Ball joints at the ends of a mower's suspension and deck links need a distance piece beside the ball. The tightest place lies between two aluminium plates 28 mm apart, where a ball 12 mm wide sits in the middle with one piece on each side. An M8 screw runs through everything, and the plates have 9 mm holes. The ball's flat face is 10.4 mm across; the housing round it is 9 mm wide and 22 mm across, and tilts by at least 6°. The screw clamps with 6 kN. Wet grass and fertiliser get everywhere here. One machine uses ten, so 500 are needed a year.

The length is fixed by the gap: (28 − 12)/2 = 8 mm. What remains is to bear well on the plate and stay out of the housing's way.

At the plate end the piece is 14 mm across for 3 mm of its length. Round a 9 mm hole that leaves 90 mm², so 6 kN presses on the aluminium with 67 MPa. From there it tapers to 10.4 mm, the size of the ball's flat face, so it touches only the ball and the housing can tilt well past 6°.

The bore is 8.2 mm. The small end keeps 32 mm² and carries 187 MPa, so the screw should not be tightened much beyond the stated clamp.

I turn it from 303 stainless bar, which cuts freely and needs no coating that the clamped faces would crush.

The model, in build123d:

```python
"""Link spacer."""

from build123d import *

SPACER_L = 8


def section(points):
    """Half the section of a round piece, (r, z), ready to revolve."""
    with BuildSketch() as half:
        Polygon(*points, align=None)
    return Plane.XZ * half.sketch


LINK_SPACER_OUTSIDE, LINK_SPACER_BORE = [(7, 0), (7, 3), (5.2, SPACER_L)], 8.2  # the cone lets the rod end tilt

with BuildPart() as part:
    revolve(section([(0, 0), *LINK_SPACER_OUTSIDE, (0, SPACER_L)]), Axis.Z)
    Hole(LINK_SPACER_BORE / 2)

result = part.part
```
